- Joins the rod of a lift cylinder to the frame of a crate gripper. Two such rods are also the frame's only guides.
- Datum: the rod's axis and the top of the frame's cross member.
- Rod: 32 mm in diameter, pointing down. Its end stands 10 mm above the datum and is tapped M16, 32 mm deep.
- Cross member: steel, 10 mm thick and 100 mm wide. It can be tapped, and has a 25 mm hole on the axis.
- Above: with the lift up, the cylinder's nose comes down to 42 mm over the datum.
- Load: at 1 g sideways the rod brings a bending moment of up to 340 Nm; lengthwise it pulls with under 1 kN.
- The frame must come off without the rod being loosened.
- Two to a robot, so 600 a year.

The bending moment decides the design. Carried by the M16 thread it would work the screw loose or break it, so the rod is held by its outside. It is pressed 30 mm deep into a bore of 31.98 mm, and an M16 screw from below draws it onto a 10 mm floor. The screw's head has room in the cross member's hole.

The foot is 40 mm high, which leaves 2 mm under the cylinder's nose. Outside it tapers from 60 mm at the flange to 40 mm at the top, so metal stands where the moment is largest.

The flange is 100 mm across, as wide as the member, and 10 mm thick. Four M8 screws at radius 39 mm clear the cone with their heads. Across a diagonal, 340 Nm puts 340 / 0.078 = 4.4 kN on one of them. They release the frame and leave the press fit alone.

C45 holds such a fit well. The foot is turned and bored, drilled in a jig and zinc-plated.

The model, in CadQuery:

```python
"""Rod foot."""

import cadquery as cq

CLEARANCE = {3: 3.4, 4: 4.5, 5: 5.5, 6: 6.6, 8: 9, 10: 11, 12: 13.5, 16: 17.5, 20: 22, 24: 26}

FOOT_Z = (-236, -196)
FOOT_FLOOR = 10
FOOT_HEIGHT = FOOT_Z[1] - FOOT_Z[0]

foot_r = 100 / 2
screw_r = CLEARANCE[16] / 2
rod_r = (32 - 0.02) / 2
chamfer = 0.5

# half section as (radius, z)
profile = [
    (foot_r - chamfer, 0),
    (foot_r, chamfer),
    (foot_r, FOOT_FLOOR - chamfer),
    (foot_r - chamfer, FOOT_FLOOR),
    (60 / 2, FOOT_FLOOR),
    (40 / 2, FOOT_HEIGHT),
    (rod_r + chamfer, FOOT_HEIGHT),
    (rod_r, FOOT_HEIGHT - chamfer),
    (rod_r, FOOT_FLOOR),
    (screw_r + chamfer, FOOT_FLOOR),
    (screw_r, FOOT_FLOOR - chamfer),
    (screw_r, chamfer),
    (screw_r + chamfer, 0),
]

result = (
    cq.Workplane("XZ")
    .polyline(profile)
    .close()
    .revolve(360, (0, 0), (0, 1))
    .copyWorkplane(cq.Workplane("XY", origin=(0, 0, FOOT_FLOOR)))
    .polarArray(39, 45, 360, 4)
    .hole(CLEARANCE[8], FOOT_FLOOR)
)
```
